Design the seat for a servo motor's rear bearing, inside an aluminium housing that reaches 120 °C. The bearing must slide lengthways in it as the shaft grows.

Datum: front face of the bearing, z rearward.
- Bearing: 62 outside, z 0 to 16, carrying 690 N across. It enters from the front.
- Wave washer, 61 outside, from z 16 to the housing's floor at z 18.5.
- Housing: bore 68 from z 3.5 to 18.5. It can be heated to 160 °C for fitting.
- Brake body: steel, bore 68, ending at z 3.5. It comes from the front, has to be centred on the shaft's axis, and must come off for service.

6,000 a year.

Cut straight into the aluminium, the seat would open by about 0.07 at 120 °C and let the bearing's outer ring wander. A C45 steel liner grows with the bearing. It is turned from tube in one chucking, so bore and outside run true.

It is 18.5 long with a 3 wall, and the 62 bore runs through without a shoulder, so the bearing floats against its washer.

The outside has two diameters. Behind z 3.5 it is 68.12, a shrink fit. Of that 0.12, heating to 120 °C takes about 0.07, so some grip remains, though almost none at the loose end of the tolerances. In front, a nose of 67.95 stands out of the housing, and the brake slides on it. One part thus centres both bearing and brake.

The bore gets its last cut after shrinking, because the housing's grip closes it. Turned to 62 beforehand, it would close by only about 0.04, less at the nose: too little for that cut to clean up. So it is first turned to 61.7, which leaves the cut at least 0.15 a side. The model shows the finished 62.

At 120 °C the grip eases, and the finished bore springs open by 0.02 to 0.03 beyond the bearing's own growth. That is still well under the 0.07 of bare aluminium.

The model, in CadQuery:

```python
"""Bearing liner. Steel seat of the floating bearing. Its nose is the brake's pilot."""

import cadquery as cq

SLIP = 0.05
LEAD_IN = 0.5
HOUSING_AT = 112
FLOOR_AT = 74
LINER_D = 68
LINER_FLOOR = 89
LINER_TIGHT = 0.12  # the housing goes over the liner at 160 C, and still grips it at 120 C
REAR_BEARING, REAR_BEARING_AT = (30, 62, 16), 182.5  # 6206

LINER_L, LINER_NOSE = HOUSING_AT + LINER_FLOOR - REAR_BEARING_AT, HOUSING_AT + FLOOR_AT - REAR_BEARING_AT
LINER_OUTSIDE = [((LINER_D - SLIP) / 2 - LEAD_IN, 0), ((LINER_D - SLIP) / 2, LEAD_IN), ((LINER_D - SLIP) / 2, LINER_NOSE), ((LINER_D + LINER_TIGHT) / 2, LINER_NOSE + 0.3),
                 ((LINER_D + LINER_TIGHT) / 2, LINER_L - 1.2), (LINER_D / 2 - 0.8, LINER_L)]
LINER_BORE = REAR_BEARING[1]  # H7, drawn as finished; it is first turned to 61.7, and gets its last cut with the liner shrunk in, true to the shaft's axis
LINER_INSIDE = [(LINER_BORE / 2 + 0.8, 0), (LINER_BORE / 2, 0.8), (LINER_BORE / 2, LINER_L)]

# Half a section, as (radius, z), to revolve about z.
liner = (
    cq.Workplane("XZ")
    .polyline([*LINER_OUTSIDE, *LINER_INSIDE[::-1]])
    .close()
    .revolve(360, (0, 0, 0), (0, 1, 0))
)

result = liner
```
